Carrier for the position sensor on top of a clamp's head. Datum: pivot line (x = 0, forward positive), head's centre line (y = 0), head's top face.

- Top face: x = -41.5 to 22.5, 47 mm wide between its edge chamfers. M5 threads at x = 17, y = ±10.
- A steel pin's end stands 1.5 mm proud and travels from x = -27.5 to -1.3.
- Two inductive heads (9 × 16 × 3.5 mm, but 6.2 mm thick at the shoulder that lies against the rail's edge; 1.5 mm range) must look down on it. They hang under a 45 × 8 × 3 mm rail along y = 8, which slides 1 mm each way about x = -11.25. Its M2.5 screws stand at x = -21.25 and 6.75.
- Amplifier on top: M5 screw at x = -14, y = 0; a 10.8 mm nozzle for the leads at x = -13.3, y = 15.3. The heads pass through there on their leads.
- Weld spatter, dust, tugs on the cable.
- 600 a year.

The sensing gap sets the depth of the hollow. Rail 3 mm, head 3.5 mm, gap 0.7 mm and pin 1.5 mm make 8.7 mm, which puts the pin within half the sensor's range.

The block is milled from 6061 flat bar and anodised. It is 64 × 46 × 15 mm, as long as the head's top, and covers the pin's whole path. The hollow is 50 × 42 mm with 5.5 mm corners. It takes the rail with its trim at both ends, and leaves a lane behind the rail for the leads, away from the pin. The side walls are 2 mm.

The front end is left 10 mm thick, to hold the two 5.5 mm holes for the fixing screws. The roof is 6.3 mm: enough for the amplifier's M5 thread, and for blind M2.5 threads 4 mm deep that do not break through to the weather. An 11 mm hole receives the nozzle, which also keeps the amplifier from turning, and lets the 9 mm wide heads through: at the shoulder they measure 10.9 mm across the corners, so the hole must not be made smaller.

The part in CadQuery (millimetres):

```python
"""Cartridge block."""

from math import radians, tan
import cadquery as cq

EDGE = 0.3  # broken edges
CLEAR = {2.5: 2.9, 4: 4.5, 5: 5.5, 6: 6.6, 8: 9}  # clearance holes
PITCH = {2.5: 0.45, 4: 0.7, 5: 0.8, 6: 1, 8: 1.25, 10: 1.5}
CORE = {2.5: 2.05, 4: 3.3, 5: 4.2, 6: 5, 8: 6.8}  # tap drills
STEP_X = -41.5
FRONT_X = 22.5
CASE_SCREW_X = (-36, 17)
CRANK = 25
PAST_CENTRE = 2.5
BLOCK_W, BLOCK_H, BLOCK_SCREW_Y = 46, 15, 10
BLOCK_SCREWS = [(CASE_SCREW_X[1], s * BLOCK_SCREW_Y) for s in (-1, 1)]
ROOM_X, ROOM_L, ROOM_W, ROOM_H, ROOM_R = -12.5, 50, 42, 8.7, 5.5  # the sensor heads, of 1.5 range, lie 0.7 over the cross pin
RAIL_Y = 8
RAIL_THREAD = 4
RAIL_PITCH = 4
RAIL_SLOTS = (2, 9)
SENSOR_REACH = 3  # a head switches when the cross pin's axis is so near to its middle
WIRE_HOLE = (-13.3, 15.3)
WIRE_HOLE_D = 11
AMP_SCREW_X = -14
RAIL_X = -CRANK - PAST_CENTRE / 2 - SENSOR_REACH  # the shut head: it stays off until the toggle is past dead centre
RAIL_SCREW_X = [RAIL_X + k * RAIL_PITCH for k in RAIL_SLOTS]
HEAD_L, HEAD_X = FRONT_X - STEP_X, (FRONT_X + STEP_X) / 2


def sensor_room():
    return (
        cq.Workplane("XY")
        .center(ROOM_X, 0)
        .rect(ROOM_L, ROOM_W)
        .extrude(ROOM_H)
        .edges("|Z")
        .fillet(ROOM_R)
    )


def half_section(points):
    """Half the section of a turned piece, from (diameter, z) points."""
    return cq.Workplane("XZ").polyline([(d / 2, z) for d, z in points]).close()


def drilled_depth(size, thread):
    return thread + 2 * PITCH[size]


def tapped(size, thread):
    """A blind tapped hole down from z = 0, with its lead-in, run-out and drill point."""
    core, deep = CORE[size], drilled_depth(size, thread)
    return half_section([(0, 0), (size + 2 * EDGE, 0), (size, -EDGE), (size, -thread), (core, -thread), (core, -deep),
                         (0, -deep - core / 2 * tan(radians(20)))]).revolve(360, (0, 0), (0, 1))


block = (
    cq.Workplane("XY")
    .center(HEAD_X, 0)
    .box(HEAD_L, BLOCK_W, BLOCK_H, centered=(True, True, False))
    .faces("|Z")
    .edges()
    .chamfer(EDGE)
    .cut(sensor_room())
)

block = (
    block.faces(">Z")
    .workplane(origin=(0, 0, BLOCK_H))
    .pushPoints(BLOCK_SCREWS)
    .hole(CLEAR[5])
    .pushPoints([WIRE_HOLE])
    .hole(WIRE_HOLE_D)
    .pushPoints([(AMP_SCREW_X, 0)])
    .cskHole(5, 5 + 2 * EDGE, 90)
)

rail_hole = tapped(2.5, RAIL_THREAD).rotate((0, 0, 0), (1, 0, 0), 180)
for x in RAIL_SCREW_X:
    block = block.cut(rail_hole.translate((x, RAIL_Y, ROOM_H)))

result = block
```
